- **Purpose:** stops the turning plug of a chemical valve from being pulled up out of its barrel.
- **Datum:** the barrel's flat underside; depths are measured down from it. The underside is Ø16.4 mm outside, with a Ø10 mm bore.
- **Plug tail, in PTFE:** a Ø8.9 mm groove from 0 to 2.2 mm, then a Ø9.8 mm bead from 2.2 to 4.2 mm. The bead's last 1.2 mm tapers to Ø8.9 mm.
- **Fitting:** from below, after the plug is in, by a light press. It must come off again when the plug is replaced.
- **Load:** 100 N when someone pulls the handle, passed from the bead to the barrel.
- **Motion:** the plug turns right round; the part may turn with it.
- **Surroundings:** acid fumes and splashes; no metal allowed.
- **Room:** down to 10 mm below the datum. The valve may stand on this part, so the tail must not stick out beneath it.
- **Yearly need:** 5,000.

A ring that snaps over the bead needs no thread in soft PTFE. I mould it in PFA, which bears the fumes and is tough enough to flex.

The lip is Ø9 mm and 2 mm high. It fills the groove but for 0.2 mm, and catches the bead by 0.4 mm a side. At 100 N that catch carries about 9 MPa.

A closed ring would have to stretch 0.8 mm on Ø9 mm, or 9%, and would not fully recover. A 1 mm slit lets it bend open instead, at an estimated 2.4%, which is about yield but lasts only a moment. The slit also gives a place to spread it for removal. A 20° lead-in on the lip starts it over the bead.

The ring is Ø16 × 4.3 mm. Its Ø10.6 mm recess clears the bead and hides the tail. When the valve stands on the ring and pushes it up against the barrel, the tail ends 0.1 mm above the underside. Lip and recess open along the mould's pull, so no slides are needed.

The model, in build123d:

```python
"""Retainer, lip up: z = 0 is its own underside, and its top at z = 4.3 faces the barrel's underside."""

from math import radians, tan
from build123d import *

DRAFT = tan(radians(0.5))  # on moulded walls and cores
EDGE = 0.3  # small rounds
RING_D, RING_H = 16, 4.3
LIP_D, LIP_H = 9, 2  # snaps into the plug's groove
SLIT_W = 1  # on the -Y side, so that the ring springs open over the bead
RECESS_D = 10.6  # room for the bead
LEAD_L, LEAD = 1.2, tan(radians(20))  # lead-in on lip and bead

catch = RING_H - LIP_H
with BuildPart() as ring:
    with BuildSketch(Plane.XZ) as half:
        Polygon((RECESS_D / 2 + catch * DRAFT, 0), (RING_D / 2 - RING_H * DRAFT, 0), (RING_D / 2, RING_H),
                (LIP_D / 2 + LEAD_L * LEAD, RING_H), (LIP_D / 2, RING_H - LEAD_L), (LIP_D / 2, catch), (RECESS_D / 2, catch), align=None)
        fillet(half.vertices().group_by(Axis.Y)[0].sort_by(Axis.X)[-1], EDGE)
        fillet(half.vertices().sort_by_distance((RECESS_D / 2, catch))[0], EDGE)
    revolve(axis=Axis.Z)
    with BuildSketch(Plane.XZ):  # slit
        wide = SLIT_W / 2 + RING_H * DRAFT
        Polygon((-SLIT_W / 2, 0), (SLIT_W / 2, 0), (wide, RING_H), (-wide, RING_H), align=None)
    extrude(amount=RING_D, mode=Mode.SUBTRACT)

result = ring.part
```
